- Holds an end-of-travel sensor beside a slide of a palletizing robot.
- Sensor: M18 x 1 barrel, 75 g, held by a thin nut on each side, 24 mm across flats. It looks square to the bracket at a passing steel block.
- Datum: the sensor's axis. Two M6 threads in the frame lie 58 mm to one side, 18 mm apart along the slide's travel.
- The frame's edge lies about 40 mm from the axis, on the screws' side; the sensor stands beyond it.
- The switching point must be adjustable by 6 mm each way along the travel.
- Loads: its own weight and the shake of hard stops.
- Dusty air, indoors. 1,200 a year.

With the sensor beyond the frame's edge and its screws behind it, a flat tab is enough, so there is no bend to hold square. I cut it by laser from 4.76 mm S235 and zinc-plate it.

The eye is 32 mm across round an 18.5 mm hole, which gives the nut's 27.7 mm corners a full seat. From there the tab widens toward the screws.

Both M6 screws share one slot, 6.6 wide and 30 between its end centres. The screws are 18 apart, so that leaves exactly 6 mm of travel each way. The slot runs along the slide, and two screws in it keep the bracket from turning while it is set. The sensor's distance from the block is set separately, with its two nuts.

The model, in CadQuery:

```python
"""Sensor bracket."""

import math
import cadquery as cq


def sin(angle):
    return math.sin(math.radians(angle))


def cos(angle):
    return math.cos(math.radians(angle))


def polar(length, angle, start=(0, 0)):
    return start[0] + length * cos(angle), start[1] + length * sin(angle)


PLATE_5 = 4.76
CLEAR = {3: 3.4, 4: 4.5, 5: 5.5, 6: 6.6, 8: 9, 10: 11, 12: 13.5, 16: 17.5, 20: 22}
SENSOR_HOLE = 18.5
SENSOR_EYE_R = 16
SENSOR_ARM = 58
SENSOR_SCREWS = (-9, 9)
SENSOR_TRAVEL = 6


def tangent_angle(a, b):
    """Direction of the outward normal on the common tangent from circle a to circle b."""
    return math.degrees(math.atan2(b[1] - a[1], b[0] - a[0]) - math.acos((a[2] - b[2]) / math.dist(a[:2], b[:2])))


def band(*circles):
    """The outline of a band round circles (x, y, r), listed anticlockwise; r = 0 is a corner."""
    pairs = list(zip(circles, circles[1:] + circles[:1]))
    angles = [tangent_angle(a, b) for a, b in pairs]
    outline = cq.Workplane("XY").moveTo(*polar(circles[0][2], angles[-1], circles[0]))
    for (a, b), before, angle in zip(pairs, angles[-1:] + angles, angles):
        if a[2]:
            middle = before + (angle - before) % 360 / 2
            outline = outline.threePointArc(polar(a[2], middle, a), polar(a[2], angle, a))
        outline = outline.lineTo(*polar(b[2], angle, b))
    return outline.close()


SENSOR_SLOT = [(SENSOR_ARM, y) for y in SENSOR_SCREWS]

slot = math.dist(*SENSOR_SLOT) + 2 * SENSOR_TRAVEL
result = (
    band((0, 0, SENSOR_EYE_R), (SENSOR_ARM, -slot / 2, 10), (SENSOR_ARM, slot / 2, 10))
    .moveTo(0, 0)
    .circle(SENSOR_HOLE / 2)
    .moveTo(SENSOR_ARM, 0)
    .slot2D(slot + CLEAR[6], CLEAR[6], 90)
    .extrude(PLATE_5)
)
```
